Crews draw a battery pod out of an underwater vehicle by a folding wire ring. Something must hinge that ring to the pod's tail. Datum: pod axis and the flat tail face, 39 mm across.

- The ring is 3 mm stainless wire; its straight side, 11 mm long, lies across the pod, 13 mm above the axis and 1.6 mm off the face. At either end of it the wire bends at a radius of 8.5 mm, to its middle.
- It must swing through 180°.
- One M3 thread, 5 mm deep, is available 7 mm above the axis.
- Design for a straight pull of 100 N by hand.
- A cover leaves an opening 48 mm across round the tail.
- Wet with sea water.
- Quantity: 2,000 a year.

The shape is the same all along the wire, so I saw it as a 13 mm slice from an extruded 6063 profile and drill one hole. There is no bending or milling. Sea water would eat bare aluminium beside the stainless ring and screw, so the piece is anodised after drilling.

The profile is a foot 2.5 mm thick that rises into a bridge over the wire. A groove 3.35 mm square gives the 3 mm ring room to turn, with 1.25 mm of roof above it. The slice reaches 1 mm past each end of the ring's straight side, where the wire has strayed by 0.07 mm, so the ring needs 3.07 mm. Extruders hold such a groove to about ±0.15 mm: one drawn at 3.2 mm could come out at 3.05 mm, and the ring would bind. So I draw it at 3.35 mm and order the profile with a groove of 3.2 to 3.5 mm, in width and in depth, centred on the wire. At its deepest it leaves 1.1 mm of roof. The whole part stands 4.6 mm off the tail and stays on its flat.

With a single screw, the pull at 13 mm prises the keeper up about its lower edge, 3 mm above the axis. The screw at 7 mm then takes 100 × 10 / 4 = 250 N, which M3 bears. The foot is weakest at the screw hole: 100 N × 6 mm on a section 9.6 x 2.5 mm gives 60 MPa. The wall between foot and roof bears more: 100 N × 2.2 mm on 13 x 1.1 mm, with the pull itself, gives about 90 MPa. A groove of 3.5 mm thins that wall to 1.0 mm: 100 N × 2.3 mm on 13 x 1.0 mm, with the pull itself, gives about 115 MPa. All are below the 170 MPa that 6063 bears in temper T6 before it yields, so I order the profile in that temper. The foot is flat there, so the screw's pan head sits square.

The part in build123d (millimetres):

```python
"""Ring keeper. x runs along the wire, y up from the pod's axis, z out from the tail face. Names that end in _Z are heights above the axis, along y."""

import math
from build123d import *

RING_Z = 13
KEEPER_SCREW_Z = 7
KEEPER_W = 13
GROOVE = 3.35  # wide and deep, limits 3.2 to 3.5: the ring needs 3.07
# Extruded 6063-T6, sawn and drilled, then anodised
KEEPER = [(3, 0), (3, 2.5), (10, 2.5), (10.5, 4.6), (15.5, 4.6), (16.2, 3.9), (16.2, 0), (RING_Z + GROOVE / 2, 0), (RING_Z + GROOVE / 2, GROOVE), (RING_Z - GROOVE / 2, GROOVE), (RING_Z - GROOVE / 2, 0)]  # (y, z): above the pod's axis, off the tail face


def slope(angle):
    return math.tan(math.radians(angle))


def outline(points, plane=Plane.XY):
    """A closed sketch through (u, v) points; a third number is the radius of the arc that leads there, clockwise if positive."""
    with BuildSketch(plane) as sketch:
        with BuildLine():
            for a, b in zip(points, [*points[1:], points[0]]):
                if len(b) == 3:
                    RadiusArc(a[:2], b[:2], b[2])
                else:
                    Line(a[:2], b)
        make_face()
    face = sketch.sketch.face()
    return face if face.normal_at().dot(plane.z_dir) > 0 else -face


def section(profile):
    """The half section of a round piece, to revolve about Z."""
    return outline(profile, Plane.XZ)


def bored(at, along, d, depth, **more):
    """A drilled hole, as a row of a piece's hole table."""
    return {"at": tuple(Vector(at)), "along": tuple(Vector(along)), "d": d, "depth": depth, **more}


def drills(table):
    """What the holes of a table take away."""
    cutters = []
    for row in table:
        r, depth = row.get("ream", row["d"]) / 2, row["depth"]
        mouth = [(r, -0.3)]
        if "tap" in row:
            mouth = [(row["tap"] / 2, -0.3), (row["tap"] / 2, row["tap_depth"]), (r, row["tap_depth"])]
        elif "countersink" in row:
            mouth = [(row["countersink"] / 2 + 0.3, -0.3), (r, row["countersink"] / 2 - r)]
        shape = section([(0, -0.3), *mouth, (r, depth), (0, depth + r / slope(59))])
        cutters.append(Plane(row["at"], z_dir=row["along"]).location * Solid.revolve(shape, 360, Axis.Z))
    return cutters


DOWN = (0, 0, -1)
KEEPER_HOLES = [bored((0, KEEPER_SCREW_Z, KEEPER[1][1]), DOWN, 3.4, 4)]

with BuildPart() as keeper:
    extrude(outline(KEEPER, Plane.YZ), KEEPER_W / 2, both=True)
    add(drills(KEEPER_HOLES), mode=Mode.SUBTRACT)

result = keeper.part
```
